Two steel gear pins of 1.47 mm stand upright in a servo, and their upper ends need support in the moulded nylon top case. Design one bush for both places.

The case offers a blind hole of 2.58 mm, 1.25 mm deep from its mouth at z = 0; the pin enters from the mouth and ends 1.15 mm inside. The case is lowered over both pins at once, so they must find their bushes blind and slide in by hand. The worse pin loads its bush with about 110 N sideways at stall. A turning gear also rubs against the bush's face, and its end comes to 0.2 mm outside the mouth. Greased. Each servo takes two, so 40,000 a year.

A bare pin would press 110 N into nylon over a width of 1.47 mm. A bush 2.6 mm across cuts that pressure by over 40%, and gives the gear a metal face to rub on. Free-cutting brass C360 suits both the greased contact and quick turning from bar.

The knurled shank is 2.6 mm for the 2.58 mm hole, and 1.2 mm long so that it cannot bottom. Its 0.15 mm end chamfer starts the press.

The bore is 1.48 mm: 0.01 mm of play lets the pin slide in, yet holds the gear centres. A 0.2 mm chamfer at the mouth catches a pin that stands slightly off.

A flange of 3.6 x 0.15 mm takes the gear's thrust and leaves 0.05 mm for it to float.

The model, in CadQuery:

```python
"""Pin bush, drawn upside down: its flange stands on z = 0, the hole's mouth, and its shank points down. In the servo the shank points up into the case."""

import math
import cadquery as cq

BUSH_FLANGE_T = 0.15
PIN_D = 1.47
BORE_LEAD_IN = 0.15
PIN_BUSH_BORE = PIN_D + 0.01
BUSH_D = 2.6
BUSH_L = 1.2
BUSH_FLANGE_D = 3.6
BUSH_LEAD_IN = 0.2


def bore(d, mouth, floor, lead_in):
    """The room of an upright hole from height mouth to height floor, with a chamfer at its mouth."""
    way = math.copysign(1, floor - mouth)
    return (
        cq.Workplane("XZ")
        .polyline([(0, mouth), (d / 2 + lead_in, mouth), (d / 2, mouth + way * lead_in), (d / 2, floor), (0, floor)])
        .close()
        .revolve(360, (0, 0), (0, 1))
    )


length = BUSH_L
flange = BUSH_FLANGE_D
hole = PIN_BUSH_BORE
lead_in = BUSH_LEAD_IN

piece = (
    cq.Workplane("XY")
    .circle(BUSH_D / 2)
    .extrude(-length)
    .faces("<Z")
    .edges()
    .chamfer(BORE_LEAD_IN)
    .union(cq.Workplane("XY").circle(flange / 2).extrude(BUSH_FLANGE_T))
    .cut(bore(hole, BUSH_FLANGE_T, -length, lead_in))
)

result = piece
```
